Each side beam of a gantry carries a guide rail and, beside it, a gear rack. The beam is a welded steel tube with no true surface. Design what lifts rail and rack off it and holds them in line.

- Datum: the rail's centre line, on the beam's top; x points outward.
- Rail: 23 mm wide and 1,440 mm long, underside 30 mm up, M6 screws every 60 mm, the first 30 mm from each end. Its guide blocks begin 6 mm above the rail's underside.
- Rack: 20 x 20 mm, back at x = -12.5, underside 10 mm up, nine M6 screws every 125 mm at x = -20.5: five before the rail's middle and four behind it, the nearest 62.5 mm from it.
- An end stop is held by one M10 screw, 20 mm up on the rail's line, with a pull of up to 14 kN.
- Drive force along the rack: 3.5 kN peak.
- The workshop's mill travels about 1,000 mm.
- Two beams in each machine, ten machines a year.

One pad for the whole rail would be 1,440 mm long, more than the mill can travel. I use two of 720 mm to a beam. They are S235 flat bar, welded on first, since welding would pull finished seats out of line. Each is then milled and clocked in line with the one before.

The section is a stair. A ledge 10 mm high and 16 mm wide carries the rack clear of the weld. The rail's seat is 30 mm high. Outside it an edge rises another 5 mm, and the rail is pushed against that for straightness. The edge ends 1 mm under the guide blocks.

All hole patterns lie alike from both ends, so one piece fits all four places. That costs spare holes in the ledge: ten, where a rack uses at most five. Both ends have an M10 thread 18 mm deep, long enough in steel for the stop's 14 kN.

The part in FreeCAD (millimetres):

```python
"""Rail pad. Outward is +x. The seats and edges of rail and rack are milled after welding; its holes lie alike from both ends."""

import FreeCAD as App
import Part
from FreeCAD import Vector

METRIC = {3: (0.5, 3.4, 5.5, 2.5, 6.5), 4: (0.7, 4.5, 7, 3, 8), 5: (0.8, 5.5, 8.5, 4, 9.5), 6: (1, 6.6, 10, 5, 11), 8: (1.25, 9, 13, 6, 14.5),
          10: (1.5, 11, 16, 8, 17.5), 12: (1.75, 13.5, 18, 10, 20), 16: (2, 17.5, 24, 14, 26), 24: (3, 26, 36, 19, 40)}
DRILL_POINT = 0.3  # height of a 118 degree point, in diameters
RAIL_25 = (23, 22, 60, 6, 13)
RACK_HOLE_EDGE = 8
RACK_HOLE_PITCH = 125
DATUM = (5, 5)
PAD_H, RACK_BACK, LEDGE_W, LEDGE_H = 30, -12.5, 16, 10  # the pad lifts the rail off the beam, and its ledge the rack over the weld
Y_RAIL_LENGTH = 1440
PAD_LENGTH = Y_RAIL_LENGTH / 2  # two to a beam, each within the mill's travel
Y_STOP_SCREW = (0, 20)


def on_y(y, points, way=1):
    """Seats at (x, z) on a face that looks along y, each with its direction into the part."""
    return [(Vector(x, y, z), Vector(0, -way, 0)) for x, z in points]


def on_z(z, points, way=1):
    """Seats at (x, y) on a face that looks along z, each with its direction into the part."""
    return [(Vector(x, y, z), Vector(0, 0, -way)) for x, y in points]


def row(length, pitch):
    """The rail's hole centres along a pad, symmetric about the pad's middle."""
    count = int((length - 40) // pitch) + 1
    return [pitch * (k - (count - 1) / 2) for k in range(count)]


def bore(seats, diameter, depth):
    return [Part.makeCylinder(diameter / 2, depth, point, inward) for point, inward in seats]


def cone(seats, diameter, depth):
    return [Part.makeCone(diameter / 2, 0, depth, point, inward) for point, inward in seats]


def drilled(seats, diameter, depth):
    """A blind hole that ends in the drill's point."""
    ends = [(point + inward * depth, inward) for point, inward in seats]
    return bore(seats, diameter, depth) + cone(ends, diameter, DRILL_POINT * diameter)


def tapped(seats, size, depth):
    """A blind thread, drilled three pitches deeper."""
    pitch = METRIC[size][0]
    return drilled(seats, round(size - pitch + 0.01, 1), depth + 3 * pitch) + bore(seats, size, depth)


def outline(points, y):
    """A closed face at y; it is the pad's cross-section (x, z)."""
    corners = [Vector(x, y, z) for x, z in points]
    return Part.Face(Part.makePolygon(corners + corners[:1]))


edge, inside = RAIL_25[0] / 2, RACK_BACK - LEDGE_W
section = [(inside, 0), (edge + DATUM[0], 0), (edge + DATUM[0], PAD_H + DATUM[1]), (edge, PAD_H + DATUM[1]), (edge, PAD_H), (RACK_BACK, PAD_H), (RACK_BACK, LEDGE_H), (inside, LEDGE_H)]
pad = outline(section, -PAD_LENGTH / 2).extrude(Vector(0, PAD_LENGTH, 0))
holes = tapped(on_z(PAD_H, [(0, y) for y in row(PAD_LENGTH, RAIL_25[2])]), 6, 14)
for way in (-1, 1):
    holes += bore(on_z(LEDGE_H, [(RACK_BACK - RACK_HOLE_EDGE, way * (PAD_LENGTH / 2 - RACK_HOLE_PITCH * (k + 0.5))) for k in range(5)]), 6, LEDGE_H)  # M6
    holes += tapped(on_y(way * PAD_LENGTH / 2, [Y_STOP_SCREW], way), 10, 18)

result = pad.cut(holes).removeSplitter()
Part.show(result)
```
